A status light must show as a line in the top of a robot vacuum, though its lamps sit on a board far below. Measure from the centre of the slot in the bezel's top face: the slot is 31.2 x 2.4 mm, the bezel 1.6 mm thick, and the bezel's front wall stands 1.7 mm ahead. A deck lies 4.2 to 7.2 mm down, with a slot of 31 x 4 mm. The board's face is 19.1 mm down, with lamps up to 1.5 mm high on the centre line. The strip carries no load, but is wiped with a damp cloth; 100,000 a year are required.

Light has to travel some 17 mm, so the strip is its own light guide: one moulding in translucent PC.

The visible bar, 31 x 2.2 mm, fills the slot with 0.1 mm to spare all round and stands 0.2 mm proud. Below the bezel a flange 35 mm long and 1.2 mm thick is bonded to its underside. The flange is set back, as the bezel's front wall leaves no room ahead; it laps the slot at the rear and at both ends.

From there a blade 27 mm long and 2 mm thick passes through the deck's slot without touching, and ends 1.8 mm over the board, just clear of the lamps. It tapers downward, so it leaves the mould without a slide.

CAD program (build123d, mm):

```python
"""Light strip, about the centre of the bezel's slot; ahead is -x. Heights count from the floor, so the bezel's top face lies at z = 79.2."""

import math
from build123d import *

THIN = 1.6
DRAFT = 0.6
BEZEL_TOP = 79.2
LIGHT_LENGTH = 31
MAIN_Z = 58.5


def rect(x0, x1, y0, y1, r=0):
    return [(x0, y0, r), (x1, y0, r), (x1, y1, r), (x0, y1, r)]


def centred(x, y, width, height, r=0):
    return rect(x - width / 2, x + width / 2, y - height / 2, y + height / 2, r)


def outline(points, z=0, inset=0):
    """A sketch at height z: the polygon of corners (x, y, radius), drawn in by inset."""
    if sum(a[0] * b[1] - b[0] * a[1] for a, b in zip(points, points[1:] + points[:1])) < 0:
        points = points[::-1]
    spots, corners = [Vector(x, y, z) for x, y, _ in points], []
    for k, spot in enumerate(spots):
        come, go = (spot - spots[k - 1]).normalized(), (spots[(k + 1) % len(spots)] - spot).normalized()
        turn = math.atan2(come.cross(go).Z, come.dot(go))
        inward = Vector(-(come + go).Y, (come + go).X).normalized()
        tip = spot + inward * (inset / math.cos(turn / 2))
        r = points[k][2] and max(points[k][2] - math.copysign(1, turn) * inset, 0.4)
        reach = r * math.tan(abs(turn) / 2)
        corners.append((tip - come * reach, tip + inward * math.copysign(r / math.cos(turn / 2) - r, turn), tip + go * reach))
    edges = []
    for (a, middle, b), after in zip(corners, corners[1:] + corners[:1]):
        if (a - b).length > 1e-6:
            edges.append(Edge.make_three_point_arc(a, middle, b))
        if (after[0] - b).length > 1e-6:
            edges.append(Edge.make_line(b, after[0]))
    return Face(Wire(edges))


def block(points, z0, z1, inset=0, draft=DRAFT):
    """The outline extruded from z0 to z1, narrowing by its draft on the way."""
    straight = Solid.extrude(outline(points, z0, inset), (0, 0, z1 - z0))
    if not draft:
        return straight
    sides = [f for f in straight.faces() if abs(f.normal_at().Z) < 0.5]
    return straight.draft(sides, Plane((0, 0, z0), z_dir=(0, 0, math.copysign(1, z1 - z0))), draft)


def slab(points, z0, z1, inset=0):
    """An extrusion without draft, for low walls and bought parts."""
    return block(points, z0, z1, inset, 0)


under = BEZEL_TOP - THIN
with BuildPart() as strip:
    extrude(outline(centred(0, 0, 2.2, LIGHT_LENGTH, 1), under), THIN + 0.2)
    add([slab(centred(1, 0, 4.2, LIGHT_LENGTH + 4), under - 1.2, under), block(centred(0, 0, 2, LIGHT_LENGTH - 4), under - 1.2, MAIN_Z + 3.4)])  # flange and light guide

result = strip.part
```
